A tooling plate on the end of a cylinder rod is held by this one fastener, which must come off with a hand tool and leave the plate's front face clear. The plate has a recess 24 mm across and 4 mm deep, then a 10.2 mm hole; the rod's M10 x 1.25 thread starts 4.5 mm behind the recess floor and is 23.5 mm deep. The rod pulls with up to 280 N, indoors and dry, and 3,000 are needed a year.

A standard M10 socket head is 10 mm high and would stand out of a 4 mm recess. This bolt has a flat head instead, 23 mm across and 3.5 mm thick, which sits 0.5 mm below the face.

A head that thin has little depth for a socket. Four 2.5 mm holes on a 19 mm circle take a pin spanner, at the price of only 0.75 mm of metal between hole and rim, and 0.35 mm at the chamfered front edge.

It is turned from free-cutting steel, with the pin holes drilled afterwards. The 18 mm shank reaches 13.5 mm into the rod, more than one diameter. The weakest section is the 8.2 mm thread relief, where the 4 mm centre hole also runs: 280 N on 40 mm² is 7 MPa, so tightening, not the pull, sets its stress.

CAD program (FreeCAD, mm):

```python
"""Tip bolt. Flat head with four holes for a pin spanner.
z = 0 is the front of the head, and z runs toward the rod; the recess floor lies at z = 3.5."""

import math
import FreeCAD as App
import Part
from FreeCAD import Vector

EDGE = 0.4  # chamfer round the front of the head
PIN_HOLE_D = 2.5
BOLT_THREAD = 10
BOLT_L = 18
BOLT_HEAD_D = 23
BOLT_HEAD_L = 3.5
BOLT_PINS = 19
BOLT_CENTRE_D = 4
BOLT_CENTRE_L = 6


def lean(length, angle):
    return length * math.tan(math.radians(angle))


def half_section(*points):
    """The (radius, z) outline of a round piece."""
    corners = [Vector(x, 0, z) for x, z in points]
    return Part.Face(Part.makePolygon(corners + corners[:1]))


def drilling(d, depth):
    """A drilled blind hole with its 118 degree point, from z = 0 along +z."""
    section = half_section((0, 0), (d / 2, 0), (d / 2, depth), (0, depth + lean(d / 2, 31)))
    return section.revolve(Vector(0, 0, 0), Vector(0, 0, 1), 360)


r, t, end = BOLT_HEAD_D / 2, BOLT_THREAD / 2, BOLT_HEAD_L + BOLT_L
section = half_section((0, 0), (r - EDGE, 0), (r, EDGE), (r, BOLT_HEAD_L), (t - 0.9, BOLT_HEAD_L), (t - 0.9, BOLT_HEAD_L + 2.5), (t, BOLT_HEAD_L + 2.5),
                       (t, end - 1), (t - 1, end), (0, end))
bolt = section.revolve(Vector(0, 0, 0), Vector(0, 0, 1), 360)
bolt = bolt.cut(drilling(BOLT_CENTRE_D, BOLT_CENTRE_L))
for i in range(4):
    pin_hole = Part.makeCylinder(PIN_HOLE_D / 2, BOLT_HEAD_L + 2, Vector(BOLT_PINS / 2, 0, -1))
    pin_hole.rotate(Vector(0, 0, 0), Vector(0, 0, 1), i * 90)
    bolt = bolt.cut(pin_hole)

result = bolt
Part.show(result)
```
